- The shaft on which a gauge's toothed sector swings, between two brass plates.
- Datum: front face of the rear plate, heights toward the front.
- Plates: rear 1 mm thick, front 0.8 mm, with 5.5 mm between them. Each has a 1 mm reamed hole.
- Sector: 0.8 mm brass with a 1.6 mm reamed bore, its back face at 1.5 mm. It must turn with the shaft and stay square to it.
- Swing: under 40 degrees, dry, for the life of a car.
- Side load: under 0.1 N running; allow 1 N for knocks. Friction shows directly as reading error.
- 20,000 a year.

Friction decides the shape, so the pivots are thin: 0.96 mm in the 1 mm holes. They are long enough to pass right through both plates. Shoulders at 0.1 and 5.4 mm leave 0.2 mm of end play in all, so the shaft can't bind between the plates.

A 2.6 mm collar ends at 1.5 mm and gives the sector a square face to sit on. The seat above it is 1.63 mm, an interference of about 0.03 mm in the sector's bore. It runs 0.4 mm past the sector, then a short cone leads down to 1.5 mm. The sector therefore slides freely over the front half and meets the press fit only at the end.

Nickel silver runs well in brass without oil and doesn't rust. The arbor is turned from bar, which keeps seat and pivots concentric; the wide collar beside thin pivots would be harder to head.

The model, in OpenSCAD:

```openscad
// Sector arbor.

$fn = 96;

PLATE_T = 0.8;
POST_L = 5.5;
PIVOT_D = 1;
PIVOT_L = 1.1;
ARBOR_D = 1.5;
ARBOR_SEAT = 1.6;
ARBOR_COLLAR = 2.6;
SECTOR_LIFT = 1.5;
PLAY = 0.04;
END_PLAY = 0.1;
TIGHT = 0.03;

// Half section of a pin with chamfered ends; a step is a diameter and the level where it ends, and slight steps are cones.
function stepped(start, steps, lead = 0.1) =
    let (
        last = len(steps) - 1,
        section = [
            for (i = [0 : last])
                let (
                    r = steps[i][0] / 2,
                    z = i == 0 ? start : steps[i - 1][1],
                    drop = i == 0 ? 0 : steps[i - 1][0] / 2 - r,
                    cone = drop > 0 && drop < 0.15 ? 0.3 : 0
                )
                each [[r, z + cone], [r, steps[i][1]]]
        ],
        r0 = steps[0][0] / 2,
        r1 = steps[last][0] / 2,
        end = steps[last][1]
    )
    [
        [0, start], [r0 - lead, start], [r0, start + lead],
        for (i = [1 : len(section) - 2]) section[i],
        [r1, end - lead], [r1 - lead, end], [0, end]
    ];

module arbor_section() {
    polygon(stepped(-PIVOT_L, [
        [PIVOT_D - PLAY, END_PLAY],
        [ARBOR_COLLAR, SECTOR_LIFT],
        [ARBOR_SEAT + TIGHT, SECTOR_LIFT + 1.5 * PLATE_T],
        [ARBOR_D, POST_L - END_PLAY],
        [PIVOT_D - PLAY, POST_L + PIVOT_L]
    ]));
}

rotate_extrude()
    arbor_section();
```
